We need a clamp that holds a drone's arm, a plain 25 mm tube, in the 31 mm gap between two flat hub plates. The same clamp also holds the motor's plate on the arm's tip, where nuts and washers bear on its free side. Take the tube's axis as datum; it lies midway between the plates. Two M3 bolts cross the gap, 16 mm to either side of the axis, and are drawn to 400 N each.

Clamps work in pairs, 40 mm apart along the tube. At full thrust the worst one takes 195 N from the tube, square to the plates; in hover it takes about 87 N for the whole flight. The tube must not turn or creep out, yet an owner must be able to slide it free once the bolts are loose. It works outdoors, in damp and dry air. We use 2,400 a year.

At 2,400 a year a mould pays, so the clamp is injection moulded in glass-filled nylon, which is stiff enough to hold a lasting load.

It is one collar, 7 mm thick along the tube, with a 25.1 mm bore. A 1.2 mm slit on one side lets that side's bolt pinch the tube, and loosening it frees the tube again. Lead-ins of 0.8 mm at both mouths guide the tube in.

Flanges of 10 × 42 mm, 2 mm thick, spread the bolt load on the plates and stand 31 mm apart over their faces. Four 3 mm holes core out the thick corners and leave about 1.7 mm of wall to the bore and to the bolt holes.

The mould opens along the tube. Slides form the flange faces and carry the pins for the bolt holes, so each hole widens by 0.6° a side from 3.3 mm at the middle.

The model, in build123d:

```python
"""Tube clamp. The tube lies along x through the origin; each flange bears on a plate or a nut."""

import math
from build123d import *

M3_CLEAR = 3.3
EDGE = 0.4  # half the lead-in at each mouth of the bore
TUBE_D = 25
SOCKET_PLAY = 0.1
PINCH_SLIT = 1.2
SOCKET_BORE = TUBE_D + SOCKET_PLAY
PRINT_PLAY = 0.4
PRINT_BORE = TUBE_D + PRINT_PLAY
CLAMP_H, CLAMP_T, CLAMP_DRAFT = 31, 7, 0.6
CLAMP_BOLTS = 32
CLAMP_FLANGE = (10, 42, 2)
CLAMP_CORINGS, CLAMP_CORING = (22, 22.6), 3
ON = (Align.CENTER, Align.CENTER, Align.MIN)
UNDER = (Align.CENTER, Align.CENTER, Align.MAX)
CUT = Mode.SUBTRACT


def span(width, middle=0):
    return middle - width / 2, middle + width / 2


def grid(size):
    return [(i * size[0] / 2, j * size[1] / 2) for i in (-1, 1) for j in (-1, 1)]


def rod_x(diameter, x0, x1, y=0, z=0, mode=Mode.ADD):
    with Locations(((x0 + x1) / 2, y, z)):
        Cylinder(diameter / 2, abs(x1 - x0), rotation=(0, 90, 0), mode=mode)


def block(xs, ys, zs, mode=Mode.ADD):
    with Locations((sum(xs) / 2, sum(ys) / 2, sum(zs) / 2)):
        Box(abs(xs[1] - xs[0]), abs(ys[1] - ys[0]), abs(zs[1] - zs[0]), mode=mode)


def clamp_pin():
    """Half of a bolt hole, drafted from the clamp's middle."""
    with BuildPart() as pin:
        Cone(M3_CLEAR / 2, M3_CLEAR / 2 + CLAMP_H / 2 * math.tan(math.radians(CLAMP_DRAFT)), CLAMP_H / 2, align=ON)
    return pin.part


def socket_mouth(at, way, bore=PRINT_BORE):
    """The lead-in of a tube socket that opens toward way."""
    with Locations(Plane(at, z_dir=way)):
        Cone(bore / 2 - 1, bore / 2 + 2 * EDGE, 1 + 2 * EDGE, align=UNDER, mode=CUT)


with BuildPart() as clamp:
    with BuildSketch():
        SlotCenterToCenter(CLAMP_BOLTS, CLAMP_T, rotation=90)
    extrude(amount=CLAMP_H / 2, both=True)
    for z in span(CLAMP_H - CLAMP_FLANGE[2]):
        with BuildSketch(Plane.XY.offset(z)):
            RectangleRounded(*CLAMP_FLANGE[:2], CLAMP_T / 2)
        extrude(amount=CLAMP_FLANGE[2] / 2, both=True)
    rod_x(SOCKET_BORE, -CLAMP_T, CLAMP_T, mode=CUT)
    for x in span(CLAMP_T):
        socket_mouth((x, 0, 0), (x, 0, 0), SOCKET_BORE)
    for y, z in grid(CLAMP_CORINGS):
        rod_x(CLAMP_CORING, -CLAMP_T, CLAMP_T, y, z, CUT)
    add([Pos(0, y, 0) * turn * clamp_pin() for y in span(CLAMP_BOLTS) for turn in (Location(), Rot(180, 0, 0))], mode=CUT)
    block((-CLAMP_T, CLAMP_T), (0, CLAMP_FLANGE[1]), span(PINCH_SLIT), CUT)

result = clamp.part
```
